A tipping load bed has steel cross tubes under its floor. An actuator pushes on lugs under one of them, and that tube must not roll over or be driven forward. This part ties it to the next tube behind.

1. The two cross tubes are 40 mm high, with their tops level under the floor sheet, and 185 mm apart from face to face. The part is welded between them on the bed's centreline.
2. The actuator is rated at 10 kN and peaks at 12 kN: 9.4 kN forward and 7.4 kN up as the bed starts to tip. It acts 44 mm below the middle of the front tube.
3. The actuator moves underneath, so nothing may reach more than 60 mm below the floor sheet.
4. The bed is out in all weathers, and the joint can't be inspected from above.
5. 300 a year.

The forward push acts 44 mm below the front tube's middle, so it twists that tube with 9.4 kN x 44 mm = 414 N m and also pulls it away from the tube behind. If the stringer takes all of it, a 40 x 40 x 2.3 mm hollow section, with a modulus of about 4,000 mm³ and an area of about 340 mm², sees 104 MPa in bending and 28 MPa in tension. S355 carries 132 MPa with plenty in hand for repeated tipping.

A flat bar on edge would take the bending, but a box also gives a weld on three sides at each end, all but the one against the floor sheet. At 40 mm high it lies level with both tubes, touches the floor sheet, and keeps 20 mm clear of the actuator's space.

It is sawn square to 185 mm, with no holes or end shapes, and is coated with the welded bed.

The part in FreeCAD (millimetres):

```python
"""Stringer, drawn along x about its own middle; in the bed it runs fore and aft."""

import FreeCAD as App
import Part
from FreeCAD import Vector

TUBE, TUBE_WALL, TUBE_R = 40, 2.3, 4
BUFFERS_Y = (-240, 400)
TIP_EYE = (165, 536)
BED_REAR = 604
TIP_BEARER_W = 60
BEARERS = (BUFFERS_Y[0], -40, BUFFERS_Y[1], BED_REAR - 1.5 * TUBE)
STRINGER = (TIP_EYE[0] + TIP_BEARER_W / 2, BEARERS[2] - TUBE / 2)
length = STRINGER[1] - STRINGER[0]
w = TUBE
h = TUBE
wall = TUBE_WALL
radius = TUBE_R


def rounded_bar(width, height, r):
    """Bar along x about the origin, its four long edges rounded."""
    bar = Part.makeBox(length, width, height, Vector(-length / 2, -width / 2, -height / 2))
    long_edges = [e for e in bar.Edges if abs(e.BoundBox.XLength - length) < 0.01]
    return bar.makeFillet(r, long_edges)


outer = rounded_bar(w, h, radius)
inner = rounded_bar(w - 2 * wall, h - 2 * wall, radius - wall)
piece = outer.cut(inner)

result = piece
Part.show(result)
```
